- Sets the drag of a reel: fixed on the reel's spindle, it presses a loose ring against a felt and turns the ring with it.
- Spindle: 20 mm in diameter. It ends 14 mm behind the collar's face, which is the datum.
- Ring: 30 mm outside, 20.5 mm bore, 4 mm thick, 1 mm in front of the datum at the normal setting. It has a 2.2 mm hole on a 25 mm circle.
- A dowel 2 mm in diameter and 8 mm long, fixed in the collar, must stand 4 mm proud and enter that hole.
- Three equally spaced springs press the ring: 3.2 mm outside, 9 mm free, 1.65 N/mm each. Total 15 N normally, adjustable from 10 to 18 N by moving the collar.
- Drag torque: up to 0.1 N m.
- One per machine, 40 a year; dry indoor air.

For 15 N each spring gives 5 N, so it is pressed in 3 mm and is 6 mm long. Only 1 mm of that lies in the gap, so the collar has three pockets 5 mm deep. At 3.5 mm across they also guide the springs.

A thickness of 7 mm leaves a 2 mm floor under the pockets, and the collar stays well within the 14 mm of spindle. Its outside is 30 mm, like the ring. The pockets lie on the 25 mm circle, midway in the section, with about 0.7 mm of wall on either side, less at the chamfered rim. That is thin, but the springs push along the axis and hardly load it.

The dowel is pressed into a 2 mm hole on the same circle. It carries 0.1/0.0125 = 8 N.

The bore is 20.04 mm, so the collar slides for setting. An M4 set screw through the rim, between two pockets, then fixes it. The collar is turned from stainless 304 and the pockets are milled.

CAD program (FreeCAD, mm):

```python
"""Brake collar."""

import math
import FreeCAD as App
import Part
from FreeCAD import Vector

RIGHT = Vector(1, 0, 0)
BELOW = Vector(0, 0, -1)
BEARINGS = {688: (8, 10.6, 16, 5), 6000: (10, 15.1, 26, 8), 6804: (20, 23.8, 32, 7)}  # bore, inner ring, outside, width
PAYOFF_SHAFT = BEARINGS[6804][0]
COLLAR_T = 7
COLLAR_D = 30
BRAKE_CIRCLE = 25
BRAKE_SPRINGS = 3
BRAKE_POCKET_D = 3.5
BRAKE_POCKET = 5
BRAKE_PIN_D = 2


def ring(circle, count, start):
    """Places on a bolt circle."""
    angles = [math.radians(start + 360 * k / count) for k in range(count)]
    return [Vector(circle / 2 * math.cos(a), circle / 2 * math.sin(a), 0) for a in angles]


BRAKE_POCKETS, BRAKE_PIN = ring(BRAKE_CIRCLE, BRAKE_SPRINGS, 60), ring(BRAKE_CIRCLE, 1, 120)[0]


def barrel(d, z0, z1):
    """A cylinder on the z axis."""
    return Part.makeCylinder(d / 2, z1 - z0, Vector(0, 0, z0))


def drill(places, d, depth):
    return [Part.makeCylinder(d / 2, depth, place, BELOW) for place in places]


def rims(part):
    """The outer edges of a turned piece's end faces."""
    return [edge for edge in part.Edges if isinstance(edge.Curve, Part.Circle)]


collar = barrel(COLLAR_D, -COLLAR_T, 0)
collar = collar.makeChamfer(0.3, rims(collar))

bore = barrel(PAYOFF_SHAFT + 0.04, -COLLAR_T - 1, 1)
# The screw hole runs from the axis out through one side
screw = Part.makeCylinder(4 / 2, COLLAR_D / 2 + 1, Vector(0, 0, -COLLAR_T / 2), RIGHT)
holes = [bore, screw]
holes += drill(BRAKE_POCKETS, BRAKE_POCKET_D, BRAKE_POCKET)
holes += drill([BRAKE_PIN], BRAKE_PIN_D, BRAKE_POCKET)
for hole in holes:
    collar = collar.cut(hole)

result = collar.removeSplitter()
Part.show(result)
```
